This is the lowest of three stacked food bowls in a lunch carrier, and it bears the others when the carrier is lifted. It holds at least 0.5 litre of food at up to 100 °C and goes through a dishwasher daily. Heights are from the table. The next bowl's base, 108.5 mm across, enters its mouth by 5 mm, and that bowl's ledge lands at 66 mm on a circle 111 mm across, pressing with up to 140 N. Two hinge brackets, 20 mm wide and curved to a radius of 55 mm, sit on opposite sides of the wall from 23 to 41 mm; each pulls up with 80 N, and the wall may not be pierced. Carrying straps can hang down from the brackets, with their faces 56.9 mm from the bowl's axis at a height of 26 mm and leaning in by 4.5° below that. We make 100,000 a year.

Hot, sour food and daily washing call for stainless steel, here 304 sheet of 0.5 mm. The brackets set the outside at 110 mm, which leaves a 109 mm mouth and 0.5 mm of clearance round the base above. To the underside of that base it holds 93.3 cm² x 6.05 cm = 0.56 litre.

It is a plain cup drawn in two steps, since the blank is about 1.9 times the cup's diameter. The floor corner has a 3 mm radius, easy to draw and to wipe clean. The rim is then curled outwards into a 2 mm roll, centred on the 111 mm circle where the next bowl lands. The curl closes down onto the wall.

A bead rolled at 20.5 mm stiffens the wall just under the brackets, which are spot welded on. It stands out only 1.25 mm, to a radius of 56.25 mm, so a hanging strap clears it.

CAD program (FreeCAD, mm):

```python
"""Bottom bowl."""

from math import cos, radians, sin, sqrt

import FreeCAD as App
import Part
from FreeCAD import Vector

SHELL_T = 0.5
BOWL_R = 55
FLOOR_CORNER = 3
FOOT_H, FOOT_OUT = 20.5, 1.25  # the bottom bowl's bead
BEAD_R = 1.25
BEAD_BLEND = 1
RIM_CURL = 1
RIM_ANGLE = 297  # the curl is closed down onto the wall
BOTTOM_H = 66

peak = FOOT_OUT + BEAD_R * (sqrt(2) - 1)
rim_z = BOTTOM_H - RIM_CURL


def arc_points(x, z, radius, start, end):
    """The start, middle and end of an arc around (x, z), from its angles."""
    return [
        Vector(x + radius * cos(radians(a)), 0, z + radius * sin(radians(a)))
        for a in (start, (start + end) / 2, end)
    ]


def bowl(inset):
    """The bowl's profile up to the rim, set in from the outer face."""
    wall = BOWL_R - inset
    bead = BEAD_R - inset
    blend = BEAD_BLEND + inset
    bead_x = BOWL_R + FOOT_OUT - BEAD_R
    blend_x = BOWL_R + BEAD_BLEND
    blend_h = peak + BEAD_BLEND * (sqrt(2) - 1)  # from the bead's middle to the plain wall
    arcs = [
        arc_points(BOWL_R - FLOOR_CORNER, FLOOR_CORNER, FLOOR_CORNER - inset, -90, 0),
        arc_points(blend_x, FOOT_H - blend_h, blend, 180, 135),
        arc_points(bead_x, FOOT_H, bead, -45, 45),
        arc_points(blend_x, FOOT_H + blend_h, blend, 225, 180),
    ]
    edges = []
    last = Vector(0, 0, inset)
    for points in arcs:
        edges.append(Part.LineSegment(last, points[0]).toShape())
        edges.append(Part.Arc(*points).toShape())
        last = points[-1]
    edges.append(Part.LineSegment(last, Vector(wall, 0, rim_z)).toShape())
    return edges


# The rim's curl, turned outward from the top of the wall
curl_x = BOWL_R + RIM_CURL - SHELL_T
curl_out = arc_points(curl_x, rim_z, RIM_CURL, 180, 180 - RIM_ANGLE)
curl_in = arc_points(curl_x, rim_z, RIM_CURL - SHELL_T, 180, 180 - RIM_ANGLE)
curl = [
    Part.Arc(*curl_in).toShape(),
    Part.LineSegment(curl_in[-1], curl_out[-1]).toShape(),
    Part.Arc(*reversed(curl_out)).toShape(),
]

axis = Part.LineSegment(Vector(0, 0, SHELL_T), Vector(0, 0, 0)).toShape()
section = Part.Face(Part.Wire(bowl(0) + curl + bowl(SHELL_T)[::-1] + [axis]))

result = section.revolve(Vector(0, 0, 0), Vector(0, 0, 1), 360)
Part.show(result)
```
